Ten a year are needed of a part that secures the foot of a clear polycarbonate side wall in a laboratory animal's seat. The wall is 10 mm thick and 209 mm long, and stands against an aluminium ledge 56 mm high on its inner side. Five M5 screws go through the wall into the ledge. They are 36 mm apart, alternately 28 and 12 mm above the foot, and the first is 31 mm from the wall's rear end. A 10 mm front plate and, from 42 mm up, an 8 mm back wall close the ends, flush with the wall's outer face. From 66 mm up, another upright occupies the outside. The animal can push the wall outward with 170 N at 300 mm above the foot. The seat is washed daily.

Screw heads bearing straight on polycarbonate would press into it and start cracks. A strip outside the wall spreads their load and clamps the foot over its whole length.

The push of 170 N at 300 mm tips the wall about its foot. Shared in proportion to height, it pulls each of the three upper screws with about 540 N. A 6 mm aluminium strip carries that from screw to screw without noticeable bending, and does not rust in the wash.

The strip is 45 mm high: that covers both screw rows and stays clear of the upright at 66 mm. It is 227 mm long, the wall's 209 plus the front plate's 10 and the back wall's 8, so it ends flush with both and also covers the joint to the front plate. Corners are rounded by 1 mm. Five 5.5 mm holes follow the staggered pattern. The laser cuts the outline and a jig places the holes.

The part in CadQuery (millimetres):

```python
"""Skirt plate, drawn lying flat: x runs along the wall toward its rear end, which is at x = -6, and y is the height above the foot."""

import cadquery as cq

CLEAR = {3: 3.4, 4: 4.5, 5: 5.5, 6: 6.6, 8: 9}

PANEL_T = 10
WALL_FRONT = -215
WALL_REAR = -6
BACK_T = 8
CHAIR_FRONT = WALL_FRONT - PANEL_T
CHAIR_REAR = WALL_REAR + BACK_T
SKIRT_H = 45
SKIRT_T = 6
SKIRT_SCREWS = [(-37 - 36 * k, 12 if k % 2 else 28) for k in range(5)]

result = (
    cq.Workplane("XY")
    .moveTo(CHAIR_FRONT, 0)
    .rect(CHAIR_REAR - CHAIR_FRONT, SKIRT_H, centered=False)
    .extrude(SKIRT_T)
    .edges("|Z")
    .fillet(1)
    .faces(">Z")
    .workplane(origin=(0, 0, 0))
    .pushPoints(SKIRT_SCREWS)
    .hole(CLEAR[5])
)
```
